- Closes the driven end of a roller's hood, and carries the roller's bearing housing and its belt motor.
- Datum: roller axis, y up. The floor is at y -30.
- Hood end: 69 mm wide, from y -18 to 38, with screw ports for M4 at (±28, 31.5).
- Bearing housing: 27 mm spigot on the axis, three M3 screws on a 36 mm circle, the first straight up.
- Motor: nominal centre (0, 63), 25 mm spigot, four M4 screws on a 35 mm circle at 45°. The belt is endless and needs tensioning.
- Belt guard: two M4 screws at (±26, 44.5).
- A 6 mm water tube passes at (-27.5, 21) on one of the two hoods.
- Peak shaft load 400 N, 13 mm outside the plate's outer face.
- Wet, with detergent. 4,000 a year.

Everything here lies in one plane, so a flat laser-cut plate holds all the centres in one cut. 5052-H32 stands up to detergent, and at 4 mm it gives an M3 thread eight turns and an M4 nearly six. Housing and guard therefore screw straight into it.

The motor's spigot hole and its four screw holes are upright slots with 1.2 mm of travel. The motor slides up to tension the belt, with no idler.

The belt pulls outside the plate and bends it: 400 N x 15 mm to the plate's middle is 6 N m. Across the motor's lower screw slots about 47 mm of width remains, which gives 48 MPa, far below yield.

The lower edge stops at y -25, 5 mm above the floor. The sides follow the hood's width and narrow toward the motor. The tube's hole is cut in every plate, so both hoods take the same piece.

The model, in CadQuery:

```python
"""Drive plate. The motor slides in its slots to tension the belt."""

import math
import cadquery as cq

SIDES = (1, -1)
CLEAR = {3: 3.4, 4: 4.5, 5: 5.5, 6: 6.6, 8: 9}


def mirrored(*points):
    """The points and their images across the plate's upright centre line, x = 0."""
    return [(s * p[0], *p[1:]) for p in points for s in SIDES]


def circle_of(radius, count, start=0, x=0, y=0):
    return [(x + radius * math.cos(a), y + radius * math.sin(a)) for a in (math.radians(start + 360 * k / count) for k in range(count))]


HOOD_W = 69
HOOD_TOP = 38
HOOD_PORTS = mirrored((28, 31.5))
PLATE_T = 4
BELT_CENTRES = 63
DRIP_AT = (-27.5, 21)

HOUSING_SCREWS, MOTOR_SCREWS = circle_of(18, 3, 90), circle_of(17.5, 4, 45, 0, BELT_CENTRES)
GUARD_SCREWS = mirrored((26, 44.5))
BELT_SET = 1.2
END_FOOT = -25

half = HOOD_W / 2
corners = [(half, END_FOOT), (half, HOOD_TOP + 2), (25, BELT_CENTRES + 24), (-25, BELT_CENTRES + 24), (-half, HOOD_TOP + 2), (-half, END_FOOT)]

plate = (
    cq.Workplane("XY")
    .polyline(corners)
    .close()
    .extrude(PLATE_T)
    .edges("|Z")
    .edges(">>Y[1]")
    .fillet(10)
    .edges("|Z and <Y")
    .fillet(6)
    .edges("|Z and >Y")
    .fillet(18)
)

for d, points in [(27.1, [(0, 0)]), (3, HOUSING_SCREWS), (4, GUARD_SCREWS), (CLEAR[4], HOOD_PORTS), (6.1, [DRIP_AT])]:
    plate = plate.cut(cq.Workplane("XY").pushPoints(points).circle(d / 2).extrude(PLATE_T))

for d, points in [(25.1, [(0, BELT_CENTRES)]), (CLEAR[4], MOTOR_SCREWS)]:
    plate = plate.cut(cq.Workplane("XY").pushPoints(points).slot2D(BELT_SET + d, d, 90).extrude(PLATE_T))

result = plate
```
